Front plate for an underwater shear. A hydraulic cylinder bolts to its back, the blades' head to its front, and the ram passes between them with up to 64 kN. The plate ties the two together. It hangs at the end of a robot arm, so every gram counts.

From the ram's axis, in mm:
- Back: the cylinder's flat face, 80 × 80, with M8 threads at (±30, ±30); four 16 mm cage rods with M8 threads at (±50.9, ±50.9).
- Front: the head's round foot, 66 across, with M8 threads at (±11, ±23).
- Ram: 25 in diameter.
- A guard of 10 mm rod, bent to a bow of 34 radius whose ends point back, crosses the X axis at x 100, parallel to Y at its crown. Its axis is 16 in front of the plate's back face, and it needs to be held there.

Pool water; two a year.

The cylinder pulls back at four screws while the head pulls forward at four others nearer the middle, so the plate bends between them. I use 7075-T6, 20 mm thick, cut by water jet, as a laser leaves fine cracks in this alloy's edges, then bored, notched and counterbored on the mill and anodised.

Two cylinder screws pull 32 kN at 19 mm from the head's screws. There the section, less the bore and counterbores, is about 84 mm wide: 32,000 × 19 / (84 × 20² / 6) = 109 MPa.

The head's screws go in from the back, 8.5 mm deep, so that their heads lie under the cylinder's flat face. The other eight go in from the front. The cylinder's counterbores clear the head's foot by 2.4 mm.

The outline is 126 mm square with 12 mm corners, which leaves 4 mm round each rod. A tongue 24 mm wide reaches x 112; a notch 12 × 12 mm across it holds the guard's bow.

The model, in FreeCAD:

```python
"""Cage plate. Z runs forward along the ram's axis and counts from the arm's wrist: the back face lies at 700, the front at 720."""

import math
import FreeCAD as App
import Part
from FreeCAD import Vector

PLATE_FROM = 700
PLATE_TO = 720
CAGE_PCD = 144
GUARD_AT = (100, 34)
GUARD_NOTCH = 12
HEAD_SCREWS = [(x, y) for x in (-11, 11) for y in (-23, 23)]
RAM_SCREWS = [(x, y) for x in (-30, 30) for y in (-30, 30)]
CLEAR = {3: 3.4, 4: 4.5, 5: 5.5, 6: 6.6, 8: 9, 10: 11, 12: 13.5, 16: 17.5, 20: 22}


def polar(r, angle, about=(0, 0)):
    return about[0] + r * math.cos(math.radians(angle)), about[1] + r * math.sin(math.radians(angle))


def bolt_circle(d, count, first=0):
    return [polar(d / 2, first + 360 * k / count) for k in range(count)]


def block(x0, x1, y0, y1, z0, z1, r=0):
    """A box, its upright edges rounded by r."""
    box = Part.makeBox(x1 - x0, y1 - y0, z1 - z0, Vector(x0, y0, z0))
    if r:
        upright = [e for e in box.Edges if e.BoundBox.ZLength > (z1 - z0) / 2]
        box = box.makeFillet(r, upright)
    return box


def drill(shape, side, level, points, d, depth):
    """Holes from the face that looks toward side, into the material."""
    into = Vector(0, 0, -1 if side == "+Z" else 1)
    return shape.cut([Part.makeCylinder(d / 2, depth, Vector(x, y, level), into) for x, y in points])


def counterbore(shape, side, level, points, m, through, d, depth):
    shape = drill(shape, side, level, points, CLEAR[m], through)
    return drill(shape, side, level, points, d, depth)


CAGE = bolt_circle(CAGE_PCD, 4, 45)

plate = block(-63, 63, -63, 63, PLATE_FROM, PLATE_TO, r=12)
plate = plate.fuse(block(0, GUARD_AT[0] + 12, -12, 12, PLATE_FROM, PLATE_TO, r=3)).removeSplitter()
plate = plate.cut(Part.makeCylinder(13, PLATE_TO - PLATE_FROM, Vector(0, 0, PLATE_FROM)))
plate = plate.cut(block(GUARD_AT[0] - GUARD_NOTCH / 2, GUARD_AT[0] + GUARD_NOTCH / 2, -20, 20, PLATE_TO - GUARD_NOTCH, PLATE_TO))  # holds the guard's bow
plate = counterbore(plate, "+Z", PLATE_TO, CAGE + RAM_SCREWS, 8, PLATE_TO - PLATE_FROM, 14, 8.5)
plate = counterbore(plate, "-Z", PLATE_FROM, HEAD_SCREWS, 8, PLATE_TO - PLATE_FROM, 14, 8.5)

result = plate.removeSplitter()
Part.show(result)
```
